A small gear pocket opens at the back of a robot's wrist and needs a lid that keeps its oil in. Datum: the middle of the pocket, on a flat face 30 mm behind the wrist's tilt axis; x is square to that axis.

- Pocket: 32 mm (x) by 31 mm. The flat face round it measures 53 by 37 mm.
- Four M3 threads at (±20.5, ±11); button-head screws M3 × 8.
- A rubber gasket lies under the lid, squeezed to 1.2 mm.
- Oil pressure up to 0.25 bar when warm.
- The wrist swings inside a fork: lid and screw heads must stay within 44 mm of the tilt axis.
- Sprayed with water outside.
- 1,200 a year.

At 0.25 bar the oil pushes on the pocket's area with only 25 N, so stiffness and room decide more than strength. A 2 mm sheet is enough. Taken as a strip over the 41 mm between screws, it sees 0.025 × 41² / 8 = 5.3 N mm per millimetre of width, or 8 MPa.

The lid measures 50 by 36 mm with 3 mm corners. That covers the pocket by 9 mm at the screws and 2.5 mm on the other two sides, and stays on the flat face. With the gasket under it, its outer edge swings at √(33.2² + 25²) = 41.6 mm and the screw heads at about 41, inside the 44 allowed. The M3 × 8 screws keep 4.8 mm of thread.

It is laser cut from 5052 sheet with four 3.4 mm holes, deburred, and anodised against the spray.

The model, in OpenSCAD:

```openscad
// Body cover. z = 0 is its underside, on the gasket, 1.2 mm off the wrist's flat face; z points away from the tilt axis.

$fn = 96;
eps = 0.01;

clear_3 = 3.4;
back_size = [50, 36];
back_r = 3;
back_t = 2;
back_spots = [for (y = [11, -11], side = [1, -1]) [side * 20.5, y]];

module oblong(size, r) {
    offset(r) square([size[0] - 2 * r, size[1] - 2 * r], center = true);
}

module discs(spots, d) {
    for (spot = spots) translate(spot) circle(d = d);
}

// Extrudes a sketch between two heights.
module pad(low, high) {
    translate([0, 0, low]) linear_extrude(high - low) children();
}

difference() {
    pad(0, back_t) oblong(back_size, back_r);
    pad(-eps, back_t + eps) discs(back_spots, clear_3);
}
```
